Requirements for the orbiting disc of a 51:1 cycloidal reducer. Two work side by side on opposed cams, and both should come from one drawing.

- Fixed ring: 52 pins of 3 mm on a 92 mm circle, half sunk in a 92 mm bore.
- Cam: throw 0.7 mm, up to 4,000 rpm. Loose caged rollers, 7 mm diameter and 9 mm long, run on its 32 mm surface and directly in the disc.
- Output: eight rollers of 12.6 mm on a 66 mm circle take the torque out.
- Torque per disc: 90 N m rated, 250 accelerating, 400 in an emergency.
- Axial room: 9.2 mm each.
- A fitter must be able to see that the two discs stand 180° apart.
- The lobes may add about 1 arcminute of backlash.
- 1,600 a year.

Fifty-one lobes in 52 pins give the ratio. The edge is the path of a pin's centre, moved in by the pin's radius and 0.004 mm of relief for grease.

Rollers run straight in the 46 mm bore, so the disc is 100Cr6, hardened through and ground. The output holes are 12.6 + 2 × 0.7 = 14 mm. That leaves 3 mm of steel to the bore and 3.8 mm to the lobes' roots. At 9 mm wide it matches the rollers and keeps 0.2 mm of end play.

Lobes and holes are milled in one set-up on a stub that is then faced off, which leaves even stock for grinding. Hardening moves them all by more than the relief, and their relative position decides how the pins share load. So after the quench the bore and the output holes are ground in one clamping, and the lobes are form-ground with the disc located on the bore and one of those holes.

With an odd number of lobes and eight holes, the same disc turned by 180° suits the opposite cam. Timing holes of 3 and 4 mm, opposite each other, show it: large over small.

CAD program (FreeCAD, mm):

```python
"""Cycloid disc."""

import math
import FreeCAD as App
import Part
from FreeCAD import Vector

EDGE = 0.3
RING_PINS = 52
PIN_CIRCLE = 92
RING_PIN_D = 3
LOBES = RING_PINS - 1  # also the ratio
ECCENTRIC = 0.7
PROFILE_RELIEF = 0.004  # of the form-ground lobes
LOBE_BREAKS = (11, 25, 44, 105, 142)  # where one arc of the flank passes into the next; they keep to the cycloid within 0.0005
DISC_W = 9
TIMING_CIRCLE, TIMING_ANGLE, TIMING_HOLES = 74, 22.5, (3, 4)  # opposite each other; the rear disc's large hole lies over the front disc's small one
CAM_D = 32
CAM_ROLLER_D = 7
DISC_BORE = CAM_D + 2 * CAM_ROLLER_D
CARRIER_PINS = 8
CARRIER_CIRCLE = 66
DISC_HOLE_D = 14


def chamfered_hole(d, length):
    """A through hole with a lead-in at each end, up from z = 0."""
    r = d / 2
    lower = Part.makeCone(r + EDGE, r, EDGE)
    middle = Part.makeCylinder(r, length - 2 * EDGE, Vector(0, 0, EDGE))
    upper = Part.makeCone(r, r + EDGE, EDGE, Vector(0, 0, length - EDGE))
    return middle.multiFuse([lower, upper])


def polar(circle, angles):
    return [Vector(circle / 2 * math.cos(math.radians(a)), circle / 2 * math.sin(math.radians(a)), 0) for a in angles]


def spaced(count, start=0):
    return [start + k * 360 / count for k in range(count)]


CARRIER_POINTS = polar(CARRIER_CIRCLE, spaced(CARRIER_PINS))
TIMING_POINTS = polar(TIMING_CIRCLE, spaced(2, TIMING_ANGLE))


def lobe_point(phase):
    """The disc's edge: the path of a ring pin's centre, moved in by the pin's radius. One lobe takes 360 of phase, from root to root."""
    t, r, n = math.radians(phase) / LOBES, PIN_CIRCLE / 2, RING_PINS
    path = Vector(r * math.cos(t) - ECCENTRIC * math.cos(n * t), r * math.sin(t) - ECCENTRIC * math.sin(n * t), 0)
    normal = Vector(r * math.cos(t) - ECCENTRIC * n * math.cos(n * t), r * math.sin(t) - ECCENTRIC * n * math.sin(n * t), 0)
    normal.normalize()
    return path - normal * (RING_PIN_D / 2 + PROFILE_RELIEF)


def lobe_arcs(lobe):
    """Start, middle and end of the arcs that follow one lobe, from tip to tip."""
    phases = [360 * lobe + p for p in (*(-b for b in reversed(LOBE_BREAKS)), *LOBE_BREAKS, 360 - LOBE_BREAKS[-1])]
    return [[lobe_point(p) for p in (a, (a + b) / 2, b)] for a, b in zip(phases, phases[1:])]


rim = Part.Wire([Part.Arc(*arc).toShape() for lobe in range(LOBES) for arc in lobe_arcs(lobe)])
disc = Part.Face(rim).extrude(Vector(0, 0, DISC_W))

holes = [Part.makeCylinder(d / 2, DISC_W, point) for d, point in zip(TIMING_HOLES, TIMING_POINTS)]
for d, points in ((DISC_BORE, [Vector(0, 0, 0)]), (DISC_HOLE_D, CARRIER_POINTS)):
    hole = chamfered_hole(d, DISC_W)
    holes += [hole.translated(point) for point in points]

result = disc.cut(holes)
Part.show(result)
```
